Please design the block that closes a cable slot in the wall of a vacuum stage and grips the cable there. Heights are from the stage's mounting face.

The slot is 9.6 wide through a 4.7 wall. Its floor is at 5.4, and a cover closes it at 13.5. A 2.6 mm screened cable runs in a groove down the middle of the floor, with its axis at 4.7, inside a bronze collar 4 mm across. The collar is cut open on top for 4.8 from the wall's outer face inward, leaving flats at 5.6 between a shoulder and a lip that stand higher. Your block must squeeze the cable by 0.4, bear on those flats and earth them to the wall.

Two M1.6 screws come up through the floor, 6.6 apart and 2.4 in from the outer face. They reach 8.4. No gas may be trapped, and the stage is baked at 80 C. We build 300 a year.

All the screws' force has to land on the cable and collar, so the block must touch neither floor nor cover. Its underside is at 5.6, on the collar's flats and 0.2 above the slot's floor. Its top is at 13.3, 0.2 below the cover. At 9.4 wide it has 0.1 of play on each side and slides down freely; a 0.3 chamfer round the lower face leads it in.

It is milled from aluminium 6061, like a small key. The metal carries the braid's earth from the collar through the screws to the wall.

The M1.6 threads run 4.2 up from below, more than the 2.8 that the screws enter. Their core holes go on through the top, so no air stays above the screw tips.

CAD program (build123d, mm):

```python
"""Cable clamp. Closes the slot; two screws draw it into the collar's window, where it squeezes the braid and keys the collar.

Drawn in its place in the stage: the origin is on the stage's axis, at the mounting face. The wall's outer face is at y = 22.5, the groove's middle at x = 5.6."""

from math import cos, radians, sin
from build123d import *

SIDE = 45
SEAM_Z = 13.5
LEAD_IN = 0.3
M16 = 1.6
M16_PITCH = 0.35
THREAD_DEPTH = 4.2  # M1.6 threads, from the underside; their core holes go right through
BOARD_Z = 2.5
BOARD_T = 0.8
BOARD_TOP = BOARD_Z + BOARD_T
SH_AXIS = 1.4
CABLE_D = 2.6
CABLE_X, CABLE_Z = 5.6, BOARD_TOP + SH_AXIS
SLOT_W = 9.6
BAY_Y = 17.8
CLAMP_W, CLAMP_T = SLOT_W - 0.2, SIDE / 2 - BAY_Y
CABLE_SQUEEZE = 0.4  # on braid and wires together: a tenth of the cable's section
CLAMP_Z, CLAMP_TOP = CABLE_Z + CABLE_D / 2 - CABLE_SQUEEZE, SEAM_Z - 0.2
CLAMP_SCREW_SPAN, CLAMP_SCREW_Y = 6.6, 20.1


def polar(r, angle):
    return (r * cos(radians(angle)), r * sin(radians(angle)))


CLAMP_HOLES = [(CABLE_X + s * CLAMP_SCREW_SPAN / 2, CLAMP_SCREW_Y) for s in (-1, 1)]
STANDING = (Align.CENTER, Align.CENTER, Align.MIN)


def level(z, angle=0):
    """The sketch plane at height z, turned about the axis."""
    return Plane(origin=(0, 0, z), x_dir=(*polar(1, angle), 0), z_dir=(0, 0, 1))


def at_height(places, z):
    return [(x, y, z) for x, y in places]


def rim(part, z):
    """The outer edges of the part's flat face at height z."""
    flats = part.faces().filter_by(Plane.XY).filter_by_position(Axis.Z, z - 0.01, z + 0.01)
    return flats.sort_by(SortBy.AREA)[-1].outer_wire().edges()


with BuildPart() as clamp:
    with BuildSketch(level(CLAMP_Z)):
        with Locations((CABLE_X, SIDE / 2)):
            Rectangle(CLAMP_W, CLAMP_T, align=(Align.CENTER, Align.MAX))
    extrude(amount=CLAMP_TOP - CLAMP_Z)
    chamfer(rim(clamp.part, CLAMP_Z), LEAD_IN)
    with Locations(*at_height(CLAMP_HOLES, CLAMP_Z)):  # drilled through, to vent
        Hole((M16 - M16_PITCH) / 2)
        Cylinder(M16 / 2, THREAD_DEPTH, align=STANDING, mode=Mode.SUBTRACT)

result = clamp.part
```
